A spraying drone's frame has two long side beams, and we need the member that joins them; two per aircraft, 600 a year, both drilled alike.

Take the member's centre as datum, x along it, z up. The side beams' inner faces stand at x = ±143. Flat decks lie against it at z = ±25 and are held by upright M5 through bolts at x = 0 and ±70. Each bolt has a spacer sleeve, 8 mm outside and cut to suit, to take the clamping force.

At the rear, a battery socket is bolted to one upright face with two M4 screws at x = 119, z = ±19. Two 9.5 mm power leads pass through between them in a grommet for a 24 mm hole. A 4 mm stop pin for the battery latch enters from above at x = -10, y = -10, so 10 mm from the middle bolt in both directions.

A side arm can bend the frame with up to 200 N m, which the decks share. Allow for spray.

A closed section resists the arm's bending and gives flat faces for decks and socket. I use 30 x 50 x 2 mm box tube in 6061-T6, sawn to 286 mm so that it fills the space between the side beams, drilled in a jig and anodised.

The upper wall has 8.2 mm holes that let the sleeves in, and the lower wall has 5.5 mm holes for the bolts alone. Each sleeve stands on the lower wall and ends flush with the top, so tightening a bolt doesn't crush the tube.

The 24 mm lead hole sits at mid-height, where bending stress is least. With that hole and the socket's two screw holes taken off, about 3,200 mm³ of section modulus remains. Even if the beam took all 200 N m alone, that is 63 MPa.

The part in FreeCAD (millimetres):

```python
"""Crossbeam."""

import FreeCAD as App
import Part
from FreeCAD import Vector

CLEAR = {3: 3.4, 4: 4.5, 5: 5.5, 6: 6.6}  # clearance holes
BEAM_W, BEAM_H, BOX_WALL, BOX_R = 30, 50, 2, 3
BEAM_X = 158
BEAM_IN = BEAM_X - BEAM_W / 2
CROSS_BOLT_X = 70
SLEEVES = {5: (6, 8), 6: (7, 10)}
HARNESS_D = 24
SOCKET_X = 119
SOCKET_PITCH = 38
SMALL_PIN_D = 4
BUTTON_W = 16
BUTTON_STOP = (BUTTON_W + SMALL_PIN_D) / 2


def rod(start, end, d):
    """A cylinder from one point to another."""
    way = Vector(*end) - Vector(*start)
    return Part.makeCylinder(d / 2, way.Length, Vector(*start), way)


def bores(shape, places, d, low=-200, high=200):
    """Holes along Z."""
    return shape.cut([rod((x, y, low), (x, y, high), d) for x, y in places])


def rounded_bar(width, height, r, start, end):
    """Bar along X with rounded long edges."""
    bar = Part.makeBox(end - start, width, height, Vector(start, -width / 2, -height / 2))
    long_edges = [e for e in bar.Edges if abs(e.CenterOfMass.x - (start + end) / 2) < 0.001
                  and e.BoundBox.XLength > (end - start) / 2]
    return bar.makeFillet(r, long_edges)


def box_tube(width, height, start, end):
    """Rectangular tube along X."""
    outer = rounded_bar(width, height, BOX_R, start, end)
    inner = rounded_bar(width - 2 * BOX_WALL, height - 2 * BOX_WALL, BOX_R - BOX_WALL, start, end)
    return outer.cut(inner)


def sleeve_hole(d):
    return SLEEVES[d][1] + 0.2


def bolt_ways(shape, places, d):
    """Upright holes in a box tube; the upper wall lets a sleeve in."""
    shape = bores(shape, places, CLEAR[d])
    return bores(shape, places, sleeve_hole(d), 0)


part = box_tube(BEAM_W, BEAM_H, -BEAM_IN, BEAM_IN)
part = bolt_ways(part, [(x, 0) for x in (-CROSS_BOLT_X, 0, CROSS_BOLT_X)], 5)
part = bores(part, [(-BUTTON_STOP, -BUTTON_STOP)], SMALL_PIN_D, 0)
part = part.cut(rod((SOCKET_X, -BEAM_W, 0), (SOCKET_X, BEAM_W, 0), HARNESS_D))
for z in (-SOCKET_PITCH / 2, SOCKET_PITCH / 2):  # for the battery socket
    part = part.cut(rod((SOCKET_X, -BEAM_W, z), (SOCKET_X, BEAM_W, z), CLEAR[4]))

result = part
Part.show(result)
```
